When a small electric cylinder is homed, or overruns slowly, its ball nut reaches the rear end. This part softens the contact.

- Seat: a round recess, 21 mm in diameter and 2 mm deep, in the fixed end piece.
- The nut's flat face, 22 mm across, must meet this part 2 mm before the end piece's own face.
- A 12 mm screw turns through the middle and must stay clear.
- Force: up to 1,260 N if the motor stalls against it.
- Always in contact with lithium grease.
- It must not drop out when the cylinder is moved.
- 600 a year, with no money for a mould.

A flat ring of hard polyurethane does all of this, by the sums below. A steel-rule die cuts it from sheet at almost no tool cost. Polyurethane of 95 Shore A is chosen because it stands up to grease, as nitrile does, and because nitrile wouldn't stay clear of the screw when the motor stalls.

The sheet is 4 mm thick: 2 mm sit in the recess, which keeps the ring from spreading at its foot, and 2 mm stand out to meet the nut. The outside is 20.9 mm for an easy fit, and glue holds it. The 14 mm hole leaves 1 mm round the screw.

The ring has 189 mm² of face, so a stalled motor presses on it with 1,260 / 189 = 6.7 MPa. That is too high for nitrile. Rubber keeps its volume, and the recess holds the sunk half from outside, so that half spreads inward. Once it is 19% shorter, its area is 189 / 0.81 = 233 mm², which is all the room between the recess's wall and the screw. Common nitrile sheet of 70 Shore A has a modulus of about 5.5 MPa; even if the recess makes it three times as stiff, 3 × 5.5 × 0.19 = 3.1 MPa brings it onto the screw.

Polyurethane of 95 Shore A has a modulus of about 45 MPa. Even with no help from the recess it gets 6.7 / 45 = 15% shorter, less than the 19% that would bring it onto the screw. With that help it gets about 10% shorter, so the hole closes to about 13.2 mm and leaves 0.6 mm round the screw. The ring is meant for homing and slow overruns; how far the sheet squeezes, and whether it then bulges onto the screw, is to be tested.

CAD program (CadQuery, mm):

```python
"""Small bumper, die-cut from polyurethane sheet of 95 Shore A: nitrile would squeeze onto the screw."""

import cadquery as cq

SMALL_BUMPER = (21, 14)
BUMPER = 4

size = SMALL_BUMPER

bumper = (
    cq.Workplane("XY")
    .circle((size[0] - 0.1) / 2)
    .circle(size[1] / 2)
    .extrude(BUMPER)
)

result = bumper
```
